This lid covers the dirt basket in the top of a pool robot. The owner opens it by hand, 100° about its front edge. Sizes are in mm from the hinge axis.
- Recess in the shell: from 11.2 ahead to 179 behind, 235 wide, with a ledge 14.5 below the axis.
- Outer surface flush with the shell: 11 above the axis at the front, 3 below it at the rear.
- Two hinge arms, 101.5 either side of the middle: seats 5 below the axis, screws 21.5 and 31.5 behind it.
- Latch, 68 wide, on two 3 mm pins 173.5 behind and 9.5 below. Each pin is knurled to 3.15 over 4 mm of its outer end. The latch's hook, 44 wide, runs down 174.8 behind and catches under the ledge. A 6 mm return spring stands 163.5 behind.
- The basket floats. Its grip, 90 wide, tops out 0.5 below the axis, 80.5 behind, and must be held down.
- The open lid is pushed against its stop by hand.
- Sun, chlorine; 20,000 a year.

The lid lies in full sun, so it is moulded in ASA with walls of about 2.3 mm.

The front edge is an arc of 9.9 mm radius round the hinge axis. As the lid turns, that edge keeps its 1.3 mm gap to the recess instead of swinging into it. Four cross beams close behind the edge stiffen the place where the lid meets its open stop.

At the rear, two cheeks form a pocket 69 mm wide for the latch. Their holes are 0.08 mm under the pins. ASA creeps in the sun, so that grip fades; the pins stay put by their knurled ends, which are 0.23 mm over the holes and bite into the cheeks. The pocket's 1.8 mm floor rests on the shell's ledge and carries a peg for the spring.

A rib across the middle ends 0.2 mm above the basket's grip, so the basket can't float off its seat. Four bosses take the hinge screws. The ribs are 1.4 mm thick at their lower edges, but their draft brings the beams to 1.7 mm at the root, about 70 % of the wall. The usual limit is 60 %, so faint sink marks can show on the visible face; a fine texture on the top hides them. A shallow channel runs along the top. At the front it is about 120 mm wide and 1.9 mm deep, so the lid's middle isn't flush with the shell there. The lid needs that room: flush, it would meet its stop, the top edge of the recess's front wall, at about 93° instead of 100°.

The part in CadQuery (millimetres):

```python
"""Lid, drawn in its place on the robot: x points ahead, z up, and the hinge axis lies at x = -2.5, z = 208.5."""

import math
import cadquery as cq

WALL = 2.5
FINE_DRAFT = 0.6  # ribs, bosses and bores
SHUT_OFF = 5  # where the halves of a mould meet along the pull
CORNER_R, ROOT_R = 1.25, 0.6  # inside corners between walls, and at the roots of ribs
PILOT = {"large": 3.3, "medium": 2.8, "small": 2.3}
BOSS = {"large": 8.5, "medium": 7.2, "small": 6.2}
SPINE = [(-260, 188), (-180, 205.5), (-100, 214.5), (-20, 219), (60, 221), (140, 221.5), (220, 217), (300, 206)]  # x, z of the top's middle line
CROWN_R = 1200
LID_PLAN = [(-181, 0), (-180, 45), (-175, 78), (-161, 101), (-138, 113), (-100, 117), (-40, 117), (20, 117), (60, 100), (75, 50), (78, 0)]
LID_SKIRT = 198.5
LEDGE_Z = 194
HINGE = (-2.5, 208.5)
LID_ROLL = 9.9
CHANNEL_X, CHANNEL_W, CHANNEL_FALL, CHANNEL_BANK = -145, 52, 1 / 75, 0.2  # the shallow channel along the lid: start, half width, slopes of its floor and its banks
HINGE_W = 7.6
HINGE_ARM_Y = 101.5
HINGE_PIN = (3, 14)
HINGE_EYE = 3
PIN_GRIP = 0.08
HINGE_ARM_SCREWS = (-34, -24)
HINGE_ARM_SEAT = 203.5
LID_RIBS, LID_BEAMS = (-115, -55), [(-25, 92, 202.5), (-18, 94, 203), (-11, 96, 204), (-3, 76, 205)]  # x; x, half length, lower edge
LATCH_X = (-189, -160)
LATCH_W = 34
LATCH_PIVOT = (-176, 199)
LATCH_HOOK_W = 22
LATCH_FLOOR = 1.8
SPRING_X = -166
SPRING_D = 6
SPRING_WIRE = 0.55
BASKET_X = (-159.5, -6.5)
BASKET_Z = (27, LEDGE_Z - WALL)
BASKET_MIDDLE = sum(BASKET_X) / 2
BASKET_GRIP = (9, 45, 16.5)  # half width, half length, height


def tan(angle):
    return math.tan(math.radians(angle))


def polar(r, angle):
    return r * math.cos(math.radians(angle)), r * math.sin(math.radians(angle))


def block(x0, x1, y0, y1, z0, z1):
    return cq.Workplane("XY", origin=(x0, y0, z0)).box(x1 - x0, y1 - y0, z1 - z0, centered=False)


def post(x, y, z0, z1, d, draft=FINE_DRAFT):
    """An upright rod, d across at z0, that narrows by its draft toward z1."""
    return cq.Workplane(obj=cq.Solid.makeCone(d / 2, d / 2 - (z1 - z0) * tan(draft), z1 - z0, cq.Vector(x, y, z0)))


def pilot(x, y, z, size, depth):
    """The drafted hole for a thread-forming screw."""
    return post(x, y, z, z + depth, PILOT[size] + min(depth, 15) * tan(FINE_DRAFT))


def pad(x0, x1, y0, y1, z0, z1, draft):
    """A block, as given at z0, that narrows by its draft toward z1."""
    s = (z1 - z0) * tan(draft)
    return (
        cq.Workplane("XY", origin=((x0 + x1) / 2, (y0 + y1) / 2, z0))
        .rect(x1 - x0, y1 - y0)
        .workplane(offset=z1 - z0)
        .rect(x1 - x0 - 2 * s, y1 - y0 - 2 * s)
        .loft(ruled=True)
    )


def border(faces):
    """The edges round a patch of faces."""
    edges = [edge for face in faces for edge in face.Edges()]
    return [edge for edge in edges if sum(edge.isSame(other) for other in edges) == 1]


def smooth_ring(points, steps, z):
    """A closed cubic spline through points of a plan (x + iy), one edge from each to the next."""
    count = len(points)
    chords = [(points[(k + 1) % count] - points[k]) / steps[k] for k in range(count)]
    ways = chords[:]
    for k in list(range(count)) * 20:  # evens out the curvature at every point
        ways[k] = (steps[k] * (3 * chords[k - 1] - ways[k - 1]) + steps[k - 1] * (3 * chords[k] - ways[(k + 1) % count])) / 2 / (steps[k - 1] + steps[k])
    spans = [(points[k - 1], points[k - 1] + ways[k - 1] * steps[k - 1] / 3, points[k] - ways[k] * steps[k - 1] / 3, points[k]) for k in range(count)]
    return cq.Wire.assembleEdges([cq.Edge.makeBezier([cq.Vector(p.real, p.imag, z) for p in span]) for span in spans])


def drafted(half, z0, z1, inset, draft):
    """A half plan and its mirror image, set in by inset at z0, that narrows by its draft toward z1."""
    plan = [complex(*p) for p in half + [(x, -y) for x, y in half[-2:0:-1]]]
    count, rings = len(plan), []
    steps = [abs(plan[(k + 1) % count] - plan[k]) for k in range(count)]
    for z in (z0, z1):
        points = []
        for k, p in enumerate(plan):
            back, ahead = p - plan[k - 1], plan[(k + 1) % count] - p
            way = back * abs(ahead / back) + ahead * abs(back / ahead)
            inward = -1j * way / abs(way)
            points.append(p + inward * (inset + (z - z0) * tan(draft)))
        rings.append(smooth_ring(points, steps, z))
    return cq.Workplane(obj=cq.Solid.makeLoft(rings, True))


def section(arch, corners):
    """A closed section: an arch through three poles, and the straight lines from its end back to its start."""
    curve = cq.Edge.makeBezier([cq.Vector(*p) for p in arch])
    return cq.Wire.assembleEdges([curve, *cq.Wire.makePolygon([cq.Vector(*p) for p in corners]).Edges()])


def crown(drop=0.0):
    """All that lies under the robot's curved top."""
    half, base, sections = 170, 100, []
    for x, z in SPINE:
        edge = z - drop - half**2 / 2 / CROWN_R
        arch = [(x, -half, edge), (x, 0, 2 * (z - drop) - edge), (x, half, edge)]
        sections.append(section(arch, [(x, half, edge), (x, half, base), (x, -half, base), (x, -half, edge)]))
    return cq.Workplane(obj=cq.Solid.makeLoft(sections))


def top_z(x, y):
    """The height of the curved top, near enough to end a boss in its wall."""
    (x0, z0), (x1, z1) = next(pair for pair in zip(SPINE, SPINE[1:]) if x < pair[1][0])
    return z0 + (z1 - z0) * (x - x0) / (x1 - x0) - y**2 / 2 / CROWN_R + 0.3


def lid_edge(below=0.0):
    """The skirt's lower edge in the side view: it steps up ahead of the latch's pins, and at the hinge."""
    (x, z), foot = HINGE, LID_SKIRT - below
    return [(-300, foot + WALL), (LATCH_PIVOT[0] + 4, foot + WALL), (LATCH_PIVOT[0] + 8, foot), (x - 12, foot), (x, z - below)]


def lid_top(drop):
    """All that lies under the lid's top, with the channel along its middle."""
    sections, bank = [], 30
    for x, z in SPINE:
        middle = z - drop - (x - CHANNEL_X) * CHANNEL_FALL
        edge = middle - CHANNEL_W**2 / 2 / CROWN_R
        floor = [(x, -CHANNEL_W, edge), (x, 0, 2 * middle - edge), (x, CHANNEL_W, edge)]
        half = [(CHANNEL_W, edge), (CHANNEL_W + bank, edge + bank * CHANNEL_BANK), (CHANNEL_W + bank, z + 20)]
        sections.append(section(floor, [(x, y, h) for y, h in half] + [(x, -y, h) for y, h in half[::-1]]))
    return crown(drop).cut(cq.Workplane(obj=cq.Solid.makeLoft(sections)))


def lid_body(inset, below=0.0):
    """The lid as a solid. Its front edge is rolled about the hinge."""
    x, z = HINGE
    start, middle, end = [(x + a, z + b) for a, b in (polar(LID_ROLL - inset, angle) for angle in (0, 45, 88))]
    corners = [(x - 20, z + 20), (-300, z + 20), *lid_edge(below)]
    if below:
        corners.append((x + LID_ROLL - inset, z - below))
    side = (
        cq.Workplane("XZ", origin=(0, 200, 0))
        .moveTo(*start)
        .threePointArc(middle, end)
        .polyline(corners, includeCurrent=True)
        .close()
        .extrude(400)
    )
    return drafted(LID_PLAN, LID_SKIRT - 3, 225, inset, FINE_DRAFT).intersect(lid_top(inset)).intersect(side)


def latch_pocket():
    w = LATCH_W + 0.5
    return pad(-200, LATCH_X[1] + 2.8, -w, w, LEDGE_Z + LATCH_FLOOR, 220, -FINE_DRAFT)


def cheek_span():
    """Between the ends of the pocket's cheeks, which lean as the steel does that shuts beside them."""
    return pad(LATCH_PIVOT[0] - 3.2, LATCH_X[1], -2 * LATCH_W, 2 * LATCH_W, LEDGE_Z, 215, -SHUT_OFF)


(x, z), floor, lug = LATCH_PIVOT, LEDGE_Z + LATCH_FLOOR, LATCH_W + 4.3
screws = [(a, s * HINGE_ARM_Y) for a in HINGE_ARM_SCREWS for s in (-1, 1)]

room = lid_body(WALL - 0.2, 1)
rim = border([face for face in room.faces().vals() if face.normalAt().z > 0.9])
room = room.newObject([edge for edge in rim if edge.Center().x < HINGE[0] - 20]).fillet(CORNER_R)
lid = lid_body(0).cut(room)

under = lid_top(1.2)
ribs = [(a, LID_PLAN[5][1] - 1.5, top_z(a, LID_PLAN[5][1]) - 5) for a in LID_RIBS] + LID_BEAMS  # the beams carry the open lid on its stop
ribs.append((BASKET_MIDDLE, BASKET_GRIP[1] - 8, BASKET_Z[1] + BASKET_GRIP[2] + 0.2))  # holds the basket, which floats, on its seat
bars = cq.Workplane("XY")
for a, b, edge in ribs:
    bars = bars.union(pad(a - 0.7, a + 0.7, -b, b, edge, 225, -FINE_DRAFT))
bars = bars.intersect(under)

# round the roots, where the ribs run into the lid
outlines = cq.Compound.makeCompound(lid.edges().vals() + bars.edges().vals())
lid = lid.union(bars)
roots = [e for e in lid.edges().vals() if cq.Vertex.makeVertex(*e.positionAt(0.5).toTuple()).distance(outlines) > 0.01]
lid = lid.newObject(roots).fillet(ROOT_R)

# cheeks of the latch's pocket
cheek = pad(-200, 0, LATCH_W - 1, lug, LEDGE_Z, 215, -FINE_DRAFT)
cheeks = cheek.union(pad(-200, 0, -lug, 1 - LATCH_W, LEDGE_Z, 215, -FINE_DRAFT))
lid = lid.union(cheeks.intersect(cheek_span()).intersect(under)).cut(latch_pocket())

# its floor, which rests on the shell's ledge
lid = lid.union(
    block(x - 3.2, LATCH_X[1], -LATCH_W - 1, LATCH_W + 1, LEDGE_Z, floor)
    .cut(block(-200, x - 1.1, -LATCH_HOOK_W - 1, LATCH_HOOK_W + 1, 0, 220))
)

posts = post(SPRING_X, 0, floor, floor + 2.5, SPRING_D - 2 * SPRING_WIRE - 0.7, 5)
for a, b in screws:
    posts = posts.union(post(a, b, HINGE_ARM_SEAT, top_z(a, b) - 1.2, BOSS["small"], -FINE_DRAFT))
lid = lid.union(posts)

# the arms' eyes bear here
bearings = cq.Workplane("XY")
for s in (-1, 1):
    y = s * HINGE_ARM_Y
    bearings = bearings.union(pad(HINGE[0] - 6, HINGE[0] + LID_ROLL, y - HINGE_W / 2, y + HINGE_W / 2, HINGE[1] + HINGE_EYE, 225, -FINE_DRAFT))
lid = lid.union(bearings.intersect(lid_body(1.2)))

bores = cq.Workplane("XZ", origin=(x, 0, z)).circle((HINGE_PIN[0] - PIN_GRIP) / 2).extrude(lug + 2, both=True)
for a, b in screws:
    bores = bores.union(pilot(a, b, HINGE_ARM_SEAT, "small", 8))
lid = lid.cut(bores)

result = lid
```
